A drone's lift motor needs a shaft that keeps its rotor central and holds it down against 21 N of lift at up to 6,500 rpm; torque goes from the rotor's cap to the propeller through screws, not through the shaft. With zero at the underside of the motor's base, two bearings of 5 mm bore lie from 3.5 to 7.5 and from 21 to 25, and the aluminium cap, of 4 mm bore, sits from 25.6 to 37; a curved spring washer round the shaft fills the 0.6 mm between the upper bearing and the cap. The propeller's hub, bore 4.1, stands on the cap and is centred by the shaft; below the lower bearing there is open room 12 mm across, or 39 mm until the motor's seat is fitted, and 600 shafts are needed a year, for outdoor use.

Rust and wear in the bearings' bores point to 420 stainless, turned, hardened and ground.

The lower part is 4.98 mm in diameter. That leaves 0.02 mm in the bearings, so the shaft slides through both and is bonded there, and no press force goes through the balls.

At 25.6 it steps down to 4.02 mm. The cap is pressed down to this step, which sets its height. The press fit carries the lift, and the shaft runs on to 41 to centre the propeller by 4 mm.

A groove 4 mm across and 0.75 wide, with its upper edge at 3.2, takes a standard E-clip under a 0.3 mm shim. The clip passes the lift to the lower bearing. The pull is small: 21 N on 12.6 mm² is under 2 MPa.

The model, in CadQuery:

```python
"""Motor shaft. The cap is pressed down to its shoulder; it then slides through both bearings."""

import cadquery as cq

PRESS = 0.02
SHAFT_SLIP = 0.02
BASE_RECESS = (39, 3.5)
MOTOR_TUBE, MOTOR_BEARING = (16, 25), (5, 13, 4, 7.6, 10.4)  # 695: bore, outside, width, inner ring, outer ring
SHAFT_Z, SHAFT_SHIM, SHAFT_GROOVE, PILOT_D = (1, 41), (5.05, 7.5, 0.3), (4, 0.75), 4
WAVE_GAP = 0.6
CAP_NOSE_Z = MOTOR_TUBE[1] + WAVE_GAP

r, pilot, (z0, z1), clip = (MOTOR_BEARING[0] - SHAFT_SLIP) / 2, (PILOT_D + PRESS) / 2, SHAFT_Z, BASE_RECESS[1] - SHAFT_SHIM[2]
groove, width = SHAFT_GROOVE

result = (
    cq.Workplane("XZ")
    .polyline([
        (0, z0), (r - 0.3, z0), (r, z0 + 0.3),
        (r, clip - width), (groove / 2, clip - width), (groove / 2, clip), (r, clip),
        (r, CAP_NOSE_Z), (pilot, CAP_NOSE_Z),
        (pilot, z1 - 0.4), (pilot - 0.4, z1), (0, z1),
    ])
    .close()
    .revolve(360, (0, 0), (0, 1))
)
```
